A tilting camera head hangs between two upright arms on a turntable. This is the arm on the motor's side.

Datum: the tilt axis and the arm's inner face.
- The turntable's top is 112 mm below the axis. Its holes lie 7.5 mm out from the inner face: M6 screws 42 mm and 6 mm dowels 20 mm to each side.
- Bearing 6005, 47 mm outside and 12 mm wide, fitted from outside. The servo's ring enters its seat by 1 mm and holds it.
- Servo: four M5 screws on a 66 mm circle.
- Cover: three M4 screws, at 48 mm to each side and 70 mm down, and 52 mm up. Its outline is a 93 mm radius about the axis, running straight to a foot 130 mm wide.
- A 24 mm cable grommet, 78 mm down.
- The head weighs 7 kg loaded; jolts reach five times that. The servo peaks at 20 Nm.
- Both arms' bearings must line up. Outdoor use, 20 a year.

Bearing, lip and the ring's 1 mm add up to the thickness: 2 + 12 + 1 = 15 mm. The 47 mm seat is bored from outside down to a 2 mm lip, so the bearing can't slip toward the head, and the servo's ring shuts it in.

That thickness is ample for strength. A sideways jolt may put all of its 340 N on this arm, 112 mm above its foot, or 38 Nm. The foot sees 8 MPa. Its two screws resist at a lever of 7.5 mm and pull with about 2.6 kN each, so their M6 threads run 14 mm deep into the aluminium.

The blank is cut from 6061 plate to the cover's outline. The foot is milled, so the arm stands square. Screws alone wouldn't keep the bearings in line. The two dowel holes are therefore drilled and reamed with both arms on the turntable, on a mandrel through their bearing seats. The arm is then painted, with the bearing seat, the face under the servo's ring, the foot, the threads and the dowel holes masked, since a film of paint there would spoil the fits and the alignment.

The model, in CadQuery:

```python
"""Right arm, lying on its inner face: the tilt axis is the z axis, z = 0 is the inner face, +z points outward and +y is up."""

from math import acos, atan2, cos, dist, sin
import cadquery as cq

LEAD_IN = 0.5
PITCH = {3: 0.5, 4: 0.7, 5: 0.8, 6: 1, 8: 1.25, 10: 1.5, 12: 1.75}
DOWEL_D = 6
DOWEL_HOLE_L = 12
BEARING_6005 = (25, 47, 12)
BORE_CLIP = {47: (49.5, 1.75, 41), 80: (83.5, 2.5, 71)}  # DIN 472: groove, thickness, inside
LID_Z = 1115
TILT_Z = 1250
SPINDLE_FLANGE_T = 10
SPINDLE_GAP = 3
TABLE_T = 10
ARM_T = 15
ARM_DEPTH = 130
ARM_R = (65, 93)
ARM_BOLT_Y = 42
TABLE_Z = LID_Z + SPINDLE_GAP + SPINDLE_FLANGE_T
ARM_H = TILT_Z - TABLE_Z - TABLE_T
COVER_SCREW_SPOTS = [(-48, -70), (48, -70), (0, 52)]
ARM_LIP = 2
ARM_CABLE_Z = -78
ARM_CABLE_HOLE = 24
ARM_THREAD_L = 14
ARM_DOWEL_Y = 20
TILT_BOLTS = 66


def polar(r, angle):
    return r * cos(angle), r * sin(angle)


def drilled(d, depth):
    """Blind hole along +y that ends in the drill's point."""
    return (
        cq.Workplane("XY")
        .polyline([(0, 0), (d / 2, 0), (d / 2, depth), (0, depth + 0.3 * d)])
        .close()
        .revolve(360, (0, 0, 0), (0, 1, 0))
    )


def tapped(d, depth):
    """Blind thread, with the tap drill three pitches deeper."""
    drill = round(d - PITCH[d] + 0.001, 1)
    end = depth + 3 * PITCH[d]
    return (
        cq.Workplane("XY")
        .polyline([
            (0, 0),
            (d / 2, 0),
            (d / 2, depth),
            (drill / 2, depth),
            (drill / 2, end),
            (0, end + 0.3 * drill),
        ])
        .close()
        .revolve(360, (0, 0, 0), (0, 1, 0))
    )


def arm_outline(radius):
    """An arm seen along the tilt axis: round above, and straight down to the turntable."""
    foot_x, foot_y = ARM_DEPTH / 2, -ARM_H
    touch = polar(radius, atan2(foot_y, foot_x) + acos(radius / dist((0, 0), (foot_x, foot_y))))
    return (
        cq.Workplane("XY")
        .moveTo(-touch[0], touch[1])
        .lineTo(-foot_x, foot_y)
        .lineTo(foot_x, foot_y)
        .lineTo(*touch)
        .threePointArc((0, radius), (-touch[0], touch[1]))
        .close()
    )


def arm_plate(radius):
    plate = (
        arm_outline(radius)
        .extrude(ARM_T)
        .faces(">Z")
        .workplane(origin=(0, 0, ARM_T))
        .pushPoints([(0, 0)])
        .hole(BORE_CLIP[47][2])
        .pushPoints([(0, 0)])
        .cskHole(BEARING_6005[1], BEARING_6005[1] + 2 * LEAD_IN, 90, ARM_T - ARM_LIP)
        .pushPoints(COVER_SCREW_SPOTS)
        .hole(4)
    )
    thread = tapped(6, ARM_THREAD_L)
    dowel = drilled(DOWEL_D, DOWEL_HOLE_L)
    for s in (1, -1):
        plate = plate.cut(thread.translate((s * ARM_BOLT_Y, -ARM_H, ARM_T / 2)))
        plate = plate.cut(dowel.translate((s * ARM_DOWEL_Y, -ARM_H, ARM_T / 2)))
    return plate


arm = (
    arm_plate(ARM_R[1])
    .polarArray(TILT_BOLTS / 2, 45, 360, 4)
    .hole(5)
    .pushPoints([(0, ARM_CABLE_Z)])
    .hole(ARM_CABLE_HOLE)
)

result = arm
```
